Two belts run in the side of a welding robot's wrist, some 500 mm from the arc. Close them in against spatter and dust.

The cover seats on a machined seam. Datum: the wrist axis in the seam's plane, y to the rear, z up. The seam's outer edge follows a 48 mm radius round the axis and widens rearward to y = 358, between z = 40 and 137 at the rear; its land is 5 mm wide. M4 threads lie at (186, 124), (80, 77), (-41, -4), (108, -6), (302, 39) and (349, 128).

Pulleys stand up to 21 mm above the seam: one 54 mm across on the axis, one 32 mm across at (325, 90) that shifts 2 mm rearward. The cover may stand 32 mm above the seam at most, since the wrist works among clamps. It is removed to change belts. Yearly need: 300.

So near the arc, spatter would burn into plastic, so the cover is a shell of A356 aluminium. I sand cast it rim down over a single core, then face the rim and drill the six holes in a jig.

The top is 26 mm above the seam at the wrist axis and 28.5 mm over the rear half. With a 3.5 mm wall there, the pulley on the axis keeps 1.5 mm and the rear one about 4 mm. The rim is 5 mm wide, like the seam's land, and is laid on liquid sealant.

The sides lean inward by 16°. This draws easily from the sand, and it takes away a square edge that clamps would catch.

The screws sit low, on lips 6 mm thick. A 9 mm notch opens outward from each head, so a key reaches it from outside and nothing stands above the shell.

CAD program (CadQuery, mm):

```python
"""Wrist cover. The origin lies on the wrist axis, 128 mm inside the seam's plane; x points outward, y to the rear, z up."""

import math
import cadquery as cq

CLEAR = {3: 3.4, 4: 4.5, 5: 5.5, 6: 6.6, 8: 9, 10: 11, 12: 13.5}
CENTRE = (0, 0)


def polar(radius, angle, centre=CENTRE):
    return centre[0] + radius * math.cos(math.radians(angle)), centre[1] + radius * math.sin(math.radians(angle))


def round_end(before, centre, radius, after):
    """Two corners that lead an outline from before, anticlockwise round a circle, to after."""
    def touch(point, side):
        return math.degrees(math.atan2(point[1] - centre[1], point[0] - centre[0]) + side * math.acos(radius / math.dist(point[:2], centre)))
    start = touch(before, 1)
    quarter = (touch(after, -1) - start) % 360 / 4
    return [(*polar(radius / math.cos(math.radians(quarter)), start + k * quarter, centre), radius) for k in (1, 3)]


DRAFT = 1.2
WRIST_WALL = 5
BOX_REAR = 358
BOX_UNDER = 43
BOX_TOP = 137
SEAM_X = 128
COVER_X = 154
COVER_WALL = 3.5
COVER_STEP = (176, 190, 2.5)  # from, to, rise: the raised half over the motor pulleys
COVER_TOP = COVER_X + COVER_STEP[2]


def side_arm(inset):
    """The side arm's outline, which its cover shares."""
    corners = [(215, 24 + inset, 60), (BOX_REAR - inset, BOX_UNDER - 3 + inset, 13 - inset), (BOX_REAR - inset, BOX_TOP - inset, 13 - inset), (198 + inset / 5, BOX_TOP - inset, 30 - inset)]
    return corners + round_end(corners[-1], CENTRE, 48 - inset, corners[0])


WRIST_COVER_HOLES = [(186, 124), (80, 77), (-41, -4), (108, -6), (302, 39), (349, 128)]
COVER_LIP, COVER_NOTCH_W, COVER_NOTCH_WAYS = 6, 9, (113, 113, -174, -71, -84, 45)  # a notch opens outward from each screw head


def across_x(x):
    return cq.Workplane("YZ", origin=(x, 0, 0))


def across_z(z):
    return cq.Workplane("XY", origin=(0, 0, z))


def outline(workplane, corners):
    """A closed wire through corners (a, b) or (a, b, radius)."""
    points, turns = [cq.Vector(c[0], c[1], 0) for c in corners], []
    for k, corner in enumerate(corners):
        here, r = points[k], corner[2] if len(corner) > 2 else 0
        back, on = (points[k - 1] - here).normalized(), (points[(k + 1) % len(points)] - here).normalized()
        half = math.acos(max(-1, min(1, back.dot(on)))) / 2
        reach = r / math.tan(half)
        crown = here + (back + on).normalized() * (r / math.sin(half) - r) if r else None
        turns.append((here + back * reach, crown, here + on * reach))
    last = turns[0][0]
    wire = workplane.moveTo(last.x, last.y)
    for start, crown, end in turns:
        if (start - last).Length > 1e-5:
            wire = wire.lineTo(start.x, start.y)
        if crown is not None:
            wire = wire.threePointArc((crown.x, crown.y), (end.x, end.y))
        last = end
    return wire.close()


def cover_crown(under):
    start, end, _ = COVER_STEP
    corners = [(SEAM_X - 1, -60), (COVER_X - under, -60), (COVER_X - under, start, 30), (COVER_TOP - under, end, 30), (COVER_TOP - under, BOX_REAR + 2), (SEAM_X - 1, BOX_REAR + 2)]
    return outline(across_z(-60), corners).extrude(BOX_TOP + 62)


def on_rim(edge):
    """Whether an edge runs round the crown, not across it at the step."""
    box = edge.BoundingBox()
    return box.xmin > COVER_X - 1 and (box.ylen > 0.1 or box.ymin > BOX_REAR - 10)


def wrist_cover_outside():
    cover = (
        outline(across_x(SEAM_X), side_arm(0))
        .extrude(COVER_TOP - SEAM_X + 2, taper=16)
        .intersect(cover_crown(0))
        .edges()
        .filter(on_rim)
        .fillet(3)
    )
    for at, way in zip(WRIST_COVER_HOLES, COVER_NOTCH_WAYS):
        notch = (
            across_x(SEAM_X + COVER_LIP)
            .pushPoints([polar(8, way, at)])
            .slot2D(16 + COVER_NOTCH_W, COVER_NOTCH_W, way)
            .extrude(COVER_TOP - SEAM_X, taper=-DRAFT)
        )
        cover = cover.cut(notch)
    return cover


def wrist_cover_room():
    room = (
        outline(across_x(SEAM_X), side_arm(WRIST_WALL))
        .extrude(COVER_TOP - SEAM_X - 2, taper=15)
        .intersect(cover_crown(COVER_WALL))
    )
    for y, z in WRIST_COVER_HOLES:
        boss = cq.Solid.makeCone(8, 9.5, 30, cq.Vector(SEAM_X - 1, y, z), cq.Vector(1, 0, 0))
        room = room.cut(cq.Workplane(obj=boss))
    return room


holes = across_x(SEAM_X).pushPoints(WRIST_COVER_HOLES).circle(CLEAR[4] / 2).extrude(COVER_LIP)

result = wrist_cover_outside().cut(wrist_cover_room()).cut(holes)
```
